This is one side plate of an upper wheel carriage; ten a year. It serves next to the motor on one carriage and under the camera arm on the other, so it needs both sets of holes.

Origin midway between the axles on the inner face, X away from the cable. Rear axle (0, −100): bearing 21 × 5. Front axle (0, 100): its bearing sits in a 30 mm cup, bored 0.75 off centre, turned to tension the belt, then clamped. Motor flange: M5 at ±17 round the rear axle, 3 mm dowels at X −8, ±18 from it. Camera arm: M5 at (17, 83). Flush M5 heads: (±9, ±49), (28, ±17). Hood: M4 at (7, ±120), (30, ±33). A tie rod crosses at Y 0, up to 10 wide, reaching in to X 5. Room: X −27 to 44, Y ±144. Each axle pushes out 135 N, the points at (28, ±17) pull in 270 N each.

The outline is flat and full of holes, so I laser cut 6 mm 6061-T6, then mill the seats and countersinks and anodise it.

The rear seat is 5.1 deep, which leaves a 0.9 lip behind the bearing. The front bore is 30, centred at X 0.75. With the cup's throw square to the belt at rest, turning it moves the axle up to 0.75 either way along the belt. A 3 mm slit runs from that bore to the plate's end, and an M3 screw across it closes the jaw on the cup. A step in the edge seats its head.

The tie rod's notch is 18 wide and reaches X −6, leaving a neck 18 deep. The lug screws at ±49 supply the remaining 135 N, so the neck sees (135 × 100 + 135 × 49 − 270 × 17)/324 = 48 MPa, even if the rod's block bridged nothing. The plate is 48 wide at the axles and rises to X 39 in the middle, round the inner screws.

CAD program (CadQuery, mm):

```python
"""Mirror cheek."""

import cadquery as cq

PITCH = {3: 0.5, 4: 0.7, 5: 0.8, 6: 1, 8: 1.25}  # ISO metric coarse
CORE = {3: 2.5, 4: 3.3, 5: 4.2, 6: 5, 8: 6.8}  # tap drills
CLEAR = {3: 3.4, 4: 4.5, 5: 5.5, 6: 6.6}  # clearance holes
SUNK = 2.24  # head of an ISO 10642 screw, in diameters
LEAD_IN = 0.4
DOWEL_D = 3
PLATE_Y = 50
PLATE_T = 4
PLATE_FACE = PLATE_Y + PLATE_T
WHEELBASE = 200
CHEEK_T = 6
AXLE_Y = WHEELBASE / 2
BEARING_D = 21
BEARING_W = 5
BEARING_LIP_D = 18
BEARING_SEAT = (BEARING_D + 0.01, BEARING_W + 0.1)  # H7, and deep enough for end float: a cheek lifts off its bearings by hand
CHEEK_L, CHEEK_HALF, CHEEK_TOP, CHEEK_TOP_L, CHEEK_R = 250, 24, 39, 112, 8  # under the hoods
CUP_D = 30
CUP_THROW = 0.75
JAW_END, JAW_STEP, JAW_SLIT, JAW_SCREW_Y, JAW_TAP = 132, (12, 122.5), 3, 127, 22  # the slit end of a cheek clamps its cup
ROD_NOTCH_W, ROD_NOTCH_X = 18, -6
FLANGE_PITCH = 34
FLANGE_DOWEL = (-8, 18)
LUG_T = 10
LUG_SCREW_X = 9
LUG_Y = PLATE_FACE - LUG_T / 2
BLOCK_SCREW = (28, 17)
HOOD_SCREWS = [(7, 120), (30, 33)]


def tap(plane, d, depth):
    """A blind thread, drilled three pitches deeper."""
    thread = plane.circle(d / 2).extrude(-depth)
    return thread.union(plane.circle(CORE[d] / 2).extrude(-depth - 3 * PITCH[d]))


def both_ends(points):
    return [(x, way * y) for x, y in points for way in (1, -1)]


FLANGE_HOLES = [(way * FLANGE_PITCH / 2, AXLE_Y + end * FLANGE_PITCH / 2) for way in (1, -1) for end in (1, -1)]
FLANGE_DOWELS = [(x, AXLE_Y + y) for x, y in both_ends([FLANGE_DOWEL])]
ARM_CLAMP, CUP_AT = (FLANGE_PITCH / 2, FLANGE_PITCH / 2 - AXLE_Y), (CUP_THROW, -AXLE_Y)
JAW_SCREW = cq.Workplane("YZ", origin=(JAW_STEP[0], -JAW_SCREW_Y, -CHEEK_T / 2))
CHEEK_SUNK = both_ends([(LUG_SCREW_X, LUG_Y), (-LUG_SCREW_X, LUG_Y), BLOCK_SCREW])


def upper_cheek_blank():
    ridge = [(CHEEK_TOP, CHEEK_TOP_L / 2), (CHEEK_HALF, CHEEK_TOP_L / 2 + CHEEK_TOP - CHEEK_HALF)]
    outline = [(-CHEEK_HALF, -JAW_END), (CHEEK_HALF, -JAW_END), *[(x, -y) for x, y in ridge[::-1]], *ridge, (CHEEK_HALF, CHEEK_L / 2), (-CHEEK_HALF, CHEEK_L / 2)]
    # passes the tie rod
    rod_notch = (
        cq.Workplane("XY")
        .box(2 * CHEEK_TOP, ROD_NOTCH_W, 4 * CHEEK_T)
        .edges("|Z").fillet(4)
        .translate((ROD_NOTCH_X + CHEEK_TOP, 0, 0))
    )
    # seats the clamp's screw
    jaw_step = (
        cq.Workplane("XY")
        .box(CHEEK_HALF, CHEEK_HALF, 4 * CHEEK_T)
        .edges("|Z").fillet(1.5)
        .translate((JAW_STEP[0] + CHEEK_HALF / 2, -JAW_STEP[1] - CHEEK_HALF / 2, 0))
    )
    return (
        cq.Workplane("XY")
        .polyline(outline).close()
        .extrude(-CHEEK_T)
        .edges("|Z").fillet(CHEEK_R)
        .cut(rod_notch)
        .cut(jaw_step)
    )


def make_upper_cheek():
    """Its inner face lies on Z = 0, and its rear end toward +Y."""
    # For a 6801 bearing, and the cup
    cheek = (
        upper_cheek_blank()
        .pushPoints([(0, AXLE_Y)]).cboreHole(BEARING_LIP_D, *BEARING_SEAT)
        .pushPoints([CUP_AT]).hole(CUP_D)
        .faces(">Z").edges("%CIRCLE")
        .filter(lambda e: e.radius() > BEARING_D / 2)
        .chamfer(LEAD_IN)
    )

    slit = (
        cq.Workplane("XY")
        .box(JAW_SLIT, JAW_END, 4 * CHEEK_T)
        .translate((CUP_AT[0], CUP_AT[1] - JAW_END / 2, 0))
    )
    cheek = (
        cheek.cut(slit)
        .cut(tap(JAW_SCREW, 3, JAW_TAP))
        .cut(JAW_SCREW.circle(CLEAR[3] / 2).extrude(CUP_THROW - JAW_STEP[0]))
    )

    outer_face = cq.Workplane(cq.Plane(origin=(0, 0, -CHEEK_T), xDir=(1, 0, 0), normal=(0, 0, -1)))
    return (
        cheek.copyWorkplane(cq.Workplane("XY"))
        .pushPoints([*FLANGE_HOLES, ARM_CLAMP]).hole(5)
        .pushPoints(FLANGE_DOWELS).hole(DOWEL_D)
        .pushPoints(both_ends(HOOD_SCREWS)).hole(4)
        .copyWorkplane(outer_face)
        .pushPoints(CHEEK_SUNK).cskHole(CLEAR[5], SUNK * 5, 90)
    )


result = make_upper_cheek().mirror("XZ")
```
